This is the palm of a robot gripper: it bolts to the wrist's roll horn and carries the jaw servo and the fixed finger. The origin is the centre of the horn's face, with the fingers toward -x; the horn is 19.2 mm across with four M3 threads on a 14 mm circle and a 5.6 mm screw head in the middle that stands 0.8 mm proud, and the wrist's front face stands at x = -1.9, with a 25 mm hole round the horn and a stop lug at 17 to 23 mm radius, 19.4° wide about 155° from +y toward +z and reaching to x = -4, that must limit the roll to 320°, from -157° to 163°. The jaw servo's axis runs along y at x = -23.4, z = 20.2, its case 24.7 mm along x, 32 wide, or 34.2 over the 14 mm wide strip on each side, and reaching down to z = -14.9, with screw holes at x = -23.4 ± 10.25, at z = -8.8 on the -y side and -12.55 on the +y side, and cable sockets on the +y side at z = 5, whose flat cable, 4.6 mm wide, needs a clip on that side. The finger's root is 18 mm wide, held by two M3 screws along y, 10 mm apart about x = -41.5, z = -25.5, and takes up to 38 N at its pad. A camera bracket needs two M3 nuts in the -y side at x = -23.4, z = 2.8 and -5.4, and the opening jaw's heel must be stopped on the +y side against 2.94 N m. 200 a year.

The horn screws can only be driven from the finger side, so the servo's pocket lies in front of them, open upward and forward. The body goes onto the horn first, and then the servo covers the four screws. A 24 mm hub with a 0.7 mm recess centres it, and the palm behind the servo is 6.6 mm thick.

The side walls hold the servo's lower part and its M2 screws. The +y wall stops at z = 2, under the cable sockets, and a hole in the floor lets the servo be pushed out again.

Below, two ears 5 mm thick take the finger's root between them, with its nuts sunk in one side. The bracket's nuts lie in pockets inside the -y wall, where the servo keeps them in.

A lug on the palm's back meets the wrist's. On the +y edge a tooth stops the jaw's heel. It takes about 2.94 / 0.0105 = 280 N, so it is braced against the palm. The body is printed in PLA with its heel down, so the pocket opens upward. The ears reach 2.2 mm below the heel, so it stands on them, with support under the heel and the hub.

The part in FreeCAD (millimetres):

```python
"""Gripper body."""

import FreeCAD as App
import Part
from FreeCAD import Vector
from math import cos, radians, sin

JAW_X, JAW_Z = -23.4, 20.2
JAW_TOUCH, JAW_SWING = -18, 110  # where the soft pads meet, and how far the jaw opens from there
ROLL_RANGE = (-157, 163)
OVERRUN = 0.6  # degrees from the end of a range to its printed stop, a little over the servo's backlash
SERVO_TAIL = 35.1
SERVO_W = 24.7
SERVO_DECK = 16
SERVO_STRIP = 17.1
STRIP_W = 14
MOUNT_Y = 10.25
MOUNT_DRIVEN = 29
MOUNT_IDLER = 32.75
HORN_D = 19.2
HORN_FACE = 18.3
HORN_PCD = 14
FIT, SNUG = 0.15, 0.1  # play a side to slide and to push
POCKET_HALF = SERVO_DECK + SNUG  # a servo's pocket, across its screws
FORK_GAP = 17.6
FORK_SEAT, GROOVE_W, GROOVE_Z = 21.3, 5.8, 19.4  # the horn screws' seat; the groove that passes the centre screw
M3_CLEAR, M3_BORE, NUT_POCKET = 3.2, 6, 5.6
M2_CLEAR, M2_BORE, M2_SEAT = 2.2, 4.4, 18  # the seat's depth
CLIP_W = 11.6
CLIP_H = 3.7
CLIP_WAY = (6.4, 2.2)
CLIP_GAP = 1.8
FAR = 150  # a cut that goes right through
LUG_R, LUG_H, LUG_ANGLE = (17, 23), 2.1, 155  # the roll's stops, one on the wrist and one on the palm; the wrist's lies at that angle from +y
PALM_X, PALM_TOP, PALM_Y, PALM_R = (-10.9, -4.3), 28.6, 19, 12
GRIP_FRONT, GRIP_Y, GRIP_HEEL_Y, GRIP_Z = -36.4, 23.5, 15.8, (-35.8, -25.5, -12, 14.5)
GRIP_LIP_Z, GRIP_FAR_Z, GRIP_CLIP_Z, GRIP_R, GRIP_BLEND = 1.5, 2, 7, 3, 12
HUB_D, PUSH_HOLE_D = 24, 10
GRIP_FACET = (-28.5, 21)  # the side walls narrow toward the front
EARS = [(-30.6, -35.8), (-34, -38), (-43.8, -38), (-46.8, -35), (-45.5, -17.3), (-43.8, -15.7), (-38.5, -15.7), (-37.3, -13.9), (-30.6, -13.9)]  # blunt in front of the servo
EAR_Y, EAR_SEAT, EAR_NUT, EAR_FACET = 14, 11.2, 11.2, (-35, -31.3)
FIXED_FINGER_AT = (-41.5, -25.5)
FINGER_SET = 4
HEEL, TOOTH_REACH, TOOTH_Y = (3.7, 11.6), (9.3, 12.4), 23  # the far arm's heel, and the tooth on the palm that it meets when the jaw is open
TOOTH_NOSE, TOOTH_FOOT, TOOTH_BACK, TOOTH_BRACE = 3, 7, -7, 2  # the tooth is braced against the palm's edge
MOUNT_SCREWS_Z = (2.8, -5.4)
TAB_NUT = 20.4
FINGER_HEEL = -3.4
FINGER_SCREWS = 10
FINGER_W = 18
X, Y, Z = Vector(1, 0, 0), Vector(0, 1, 0), Vector(0, 0, 1)


def frame(origin, x_dir, z_dir):
    return App.Placement(Vector(*origin), App.Rotation(x_dir, z_dir.cross(x_dir), z_dir))


def pos(x, y, z=0):
    return App.Placement(Vector(x, y, z), App.Rotation())


SEAT = frame((JAW_X, 0, JAW_Z), -Z, -Y)  # the jaw's servo
FORK = frame((HORN_FACE, 0, 0), Z, -X)  # the roll horn
FLIP = App.Placement(Vector(), App.Rotation(X, 180))
HORN_HOLES = [pos(HORN_PCD / 2 * cos(radians(a)), HORN_PCD / 2 * sin(radians(a))) for a in range(45, 360, 90)]
DRIVEN_SCREWS = [pos(MOUNT_DRIVEN, y, M2_SEAT) for y in (-MOUNT_Y, MOUNT_Y)]
IDLER_SCREWS = [FLIP * pos(MOUNT_IDLER, y, M2_SEAT) for y in (-MOUNT_Y, MOUNT_Y)]
FIXED_FINGER = App.Placement(Vector(FIXED_FINGER_AT[0], 0, FIXED_FINGER_AT[1]), App.Rotation(Y, FINGER_SET)) * frame((0, 0, 0), -X, -Y)
JAW_OPEN = JAW_TOUCH + JAW_SWING
FINGER_HOLES = [pos(0, side * FINGER_SCREWS / 2) for side in (-1, 1)]
EAR_NUT_AT = FLIP * pos(0, 0, EAR_NUT) * App.Placement(Vector(), App.Rotation(Z, 30))  # a flat faces the ear's front edge
TAB_SCREWS = [frame((JAW_X, 0, z), Z, -Y) for z in MOUNT_SCREWS_Z]
CLIP = frame((sum(PALM_X) / 2, GRIP_Y, GRIP_CLIP_Z), -X, Y)  # x along the cable, z out of the face


def placed(shape, place):
    return shape.transformed(place.toMatrix())


def prism(points, sweep):
    """The outline through these points, extruded."""
    points = [Vector(*p) for p in points]
    return Part.Face(Part.makePolygon(points + points[:1])).extrude(sweep)


def block(x, y, z):
    """A box between limits; a single number stands for that much to either side."""
    spans = [sorted(v) if isinstance(v, tuple) else (-v, v) for v in (x, y, z)]
    length, width, height = (high - low for low, high in spans)
    return Part.makeBox(length, width, height, Vector(*(low for low, _ in spans)))


def both_sides(half):
    """An outline that is symmetric about its first axis, from the points on one side."""
    return [*half, *((u, -v) for u, v in reversed(half))]


def edges_along_x(shape, *heights):
    """The edges parallel to x that lie at one of these heights."""
    return [
        e for e in shape.Edges
        if e.BoundBox.YLength < 0.01 and e.BoundBox.ZLength < 0.01
        and any(abs(e.CenterOfMass.z - z) < 0.01 for z in heights)
    ]


def teardrop(d, angle, length):
    """A bore along +z whose roof, toward angle, prints without support."""
    r = d / 2
    roof = prism([(0, 0, 0), (r * 0.7, -r * 0.7, 0), (r * 1.25, -r * 0.15, 0), (r * 1.25, r * 0.15, 0), (r * 0.7, r * 0.7, 0)], Z * length)
    return Part.makeCylinder(r, length).fuse(roof.rotated(Vector(), Z, angle)).removeSplitter()


def screw_way(clear, bore, grip, angle):
    """Clearance hole below z = 0 and counterbore above it."""
    return teardrop(bore, angle, FAR / 3).fuse(Part.makeCylinder(clear / 2, grip, Vector(0, 0, -grip)))


def nut_pocket(depth):
    """A hexagon for an ISO 4032 M3 nut, from z = 0 up."""
    r = NUT_POCKET / 2 / cos(radians(30))
    return prism([(r * cos(radians(a)), r * sin(radians(a)), 0) for a in range(0, 360, 60)], Z * depth)


def servo_room():
    """The pocket for a servo, with channels for its strips and the ways for its screws."""
    span = (-SERVO_TAIL, SERVO_TAIL + FIT)
    room = block(span, SERVO_W / 2 + FIT, POCKET_HALF)
    room = room.fuse(block(span, STRIP_W / 2 + 2 * FIT, SERVO_STRIP + 2 * FIT))
    for place in DRIVEN_SCREWS + IDLER_SCREWS:
        room = room.fuse(placed(screw_way(M2_CLEAR, M2_BORE, M2_SEAT - SERVO_DECK, 180), place))
    return room.removeSplitter()


def cable_clip(length, root=1.5):
    """Two hooks that face each other over a flat bus cable."""
    end = length / 2
    section = both_sides([
        (-root, CLIP_W / 2),
        (CLIP_H - 1, CLIP_W / 2),
        (CLIP_H, CLIP_W / 2 - 1),
        (CLIP_H, CLIP_GAP / 2),
        (CLIP_WAY[1], CLIP_GAP / 2),
        (CLIP_WAY[1], CLIP_WAY[0] / 2),
        (0, CLIP_WAY[0] / 2),
    ])
    clip = prism([(-end, v, u) for u, v in section], X * length)
    side = [(-end, -root), (end, -root), (end, CLIP_H - 0.6), (end - 0.6, CLIP_H), (0.6 - end, CLIP_H), (-end, CLIP_H - 0.6)]
    return clip.common(prism([(x, -CLIP_W, z) for x, z in side], Y * (2 * CLIP_W)))


def roll_lug(x, angle):
    """One of the roll's two stops, about the x axis between those limits; together they take the part of a turn that the range leaves."""
    wide = (360 - ROLL_RANGE[1] + ROLL_RANGE[0]) / 2 - OVERRUN
    points = [Vector(x[0], LUG_R[0], 0), Vector(x[1], LUG_R[0], 0), Vector(x[1], LUG_R[1], 0), Vector(x[0], LUG_R[1], 0)]
    section = Part.Face(Part.makePolygon(points + points[:1]))
    return section.revolve(Vector(), X, wide).rotated(Vector(), X, angle - wide / 2)


def finger_room():
    """The slot for a finger's root, with the holes of its two screws."""
    room = block((FINGER_HEEL - FIT, FAR), FAR / 7, FINGER_W / 2)
    for hole in FINGER_HOLES:
        room = room.fuse(placed(Part.makeCylinder(M3_CLEAR / 2, FAR, Vector(0, 0, -FAR / 2)), hole))
    return room


bottom, heel, hip, top = GRIP_Z
section = both_sides([(bottom, GRIP_HEEL_Y), (heel, GRIP_HEEL_Y), (hip, GRIP_Y), (top, GRIP_Y)])
body = prism([(GRIP_FRONT, v, u) for u, v in section], X * (PALM_X[1] - GRIP_FRONT))
body = body.makeFillet(GRIP_R, edges_along_x(body, bottom))
body = body.makeFillet(GRIP_BLEND, edges_along_x(body, heel, hip))
body = body.makeFillet(2, [e for e in body.Edges if abs(e.CenterOfMass.x - PALM_X[1]) < 0.01 and e.CenterOfMass.z < top - 1])

# the walls slope away under the jaw
body = body.cut(prism([(PALM_X[0], -FAR, top), (GRIP_FRONT, -FAR, top), (GRIP_FRONT, -FAR, GRIP_LIP_Z)], Y * (2 * FAR)))
body = body.cut(block((GRIP_FRONT, PALM_X[0]), (0, FAR), (GRIP_FAR_Z, top)))  # the far wall stops under the sockets
facet = prism([(GRIP_FRONT, GRIP_FACET[1], -FAR), (GRIP_FACET[0], GRIP_Y, -FAR), (GRIP_FRONT, GRIP_Y, -FAR)], Z * (2 * FAR))
body = body.cut(facet).cut(facet.mirror(Vector(), Y))

outline = both_sides([(0, PALM_Y), (PALM_TOP, PALM_Y)])
palm = prism([(PALM_X[0], v, u) for u, v in outline], X * (PALM_X[1] - PALM_X[0]))
palm = palm.makeFillet(PALM_R, edges_along_x(palm, PALM_TOP))
palm = palm.makeFillet(2.8, [e for e in palm.Edges if e.CenterOfMass.z > 1 and e.BoundBox.XLength < 0.01])
body = body.fuse(palm).removeSplitter()

# the heel runs down to the ears in a facet
facet = prism(
    [(GRIP_FRONT, EAR_Y, bottom), (EAR_FACET[0], EAR_Y, bottom), (EAR_FACET[1], GRIP_HEEL_Y, bottom), (EAR_FACET[1], GRIP_Y, bottom), (GRIP_FRONT, GRIP_Y, bottom)],
    Z * (heel - bottom),
)
body = body.cut(facet).cut(facet.mirror(Vector(), Y))

# ears for the fixed finger
body = body.fuse(prism([(x, -EAR_Y, z) for x, z in EARS], Y * (2 * EAR_Y))).removeSplitter()

# hub, with a pilot for the roll horn
body = body.fuse(Part.makeCylinder(HUB_D / 2, HORN_FACE - FORK_GAP - PALM_X[1], Vector(PALM_X[1], 0, 0), X)).removeSplitter()
body = body.cut(Part.makeCylinder(HORN_D / 2 + FIT, HORN_FACE, Vector(), X))
body = body.cut(Part.makeCylinder(GROOVE_W / 2, GROOVE_Z, Vector(HORN_FACE - GROOVE_Z, 0, 0), X))
body = body.makeChamfer(0.3, [e for e in body.Edges if abs(e.CenterOfMass.x - (HORN_FACE - FORK_GAP)) < 0.01])
for hole in HORN_HOLES:
    body = body.cut(placed(screw_way(M3_CLEAR, M3_BORE, FORK_SEAT - FORK_GAP, 0), FORK * hole * pos(0, 0, FORK_SEAT)))

body = body.cut(placed(servo_room(), SEAT))
body = body.cut(block((GRIP_FRONT, JAW_X), POCKET_HALF, (JAW_Z - SERVO_TAIL - FIT, top)))  # open to the front
body = body.cut(Part.makeCylinder(PUSH_HOLE_D / 2, FAR, Vector(JAW_X, 0, -FAR)))  # hole to push the servo out

body = body.cut(placed(finger_room(), FIXED_FINGER))
for hole in FINGER_HOLES:
    body = body.cut(placed(Part.makeCylinder(M3_BORE / 2, GRIP_Y), FIXED_FINGER * hole * pos(0, 0, EAR_SEAT)))
    body = body.cut(placed(nut_pocket(GRIP_Y), FIXED_FINGER * hole * EAR_NUT_AT))
for place in TAB_SCREWS:  # the camera mount's nuts lie in the near wall
    body = body.cut(placed(nut_pocket(TAB_NUT), place))
    body = body.cut(placed(Part.makeCylinder(M3_CLEAR / 2, FAR), place))
body = body.removeSplitter()

body = body.fuse(roll_lug((PALM_X[1] - 2, PALM_X[1] + LUG_H), LUG_ANGLE - 180 - sum(ROLL_RANGE) / 2)).removeSplitter()

# the tooth that stops the open jaw
swing = App.Rotation(Y, JAW_OPEN + OVERRUN)
tip, root = (Vector(JAW_X, FORK_GAP, JAW_Z) + swing.multVec(Vector(HEEL[0], 0, reach)) for reach in TOOTH_REACH)
brace = root + Vector(TOOTH_BRACE, 0, TOOTH_BRACE)
tooth = prism(
    [
        tip,
        (tip.x, FORK_GAP, tip.z - TOOTH_NOSE),
        (PALM_X[0], FORK_GAP, TOOTH_FOOT),
        (TOOTH_BACK, FORK_GAP, TOOTH_FOOT),
        (TOOTH_BACK, FORK_GAP, brace.z),
        brace,
        root,
    ],
    Y * (TOOTH_Y - FORK_GAP),
)
body = body.fuse(tooth).removeSplitter()
body = body.fuse(placed(cable_clip(PALM_X[1] - PALM_X[0] - 2.4), CLIP)).removeSplitter()

result = body
Part.show(result)
```
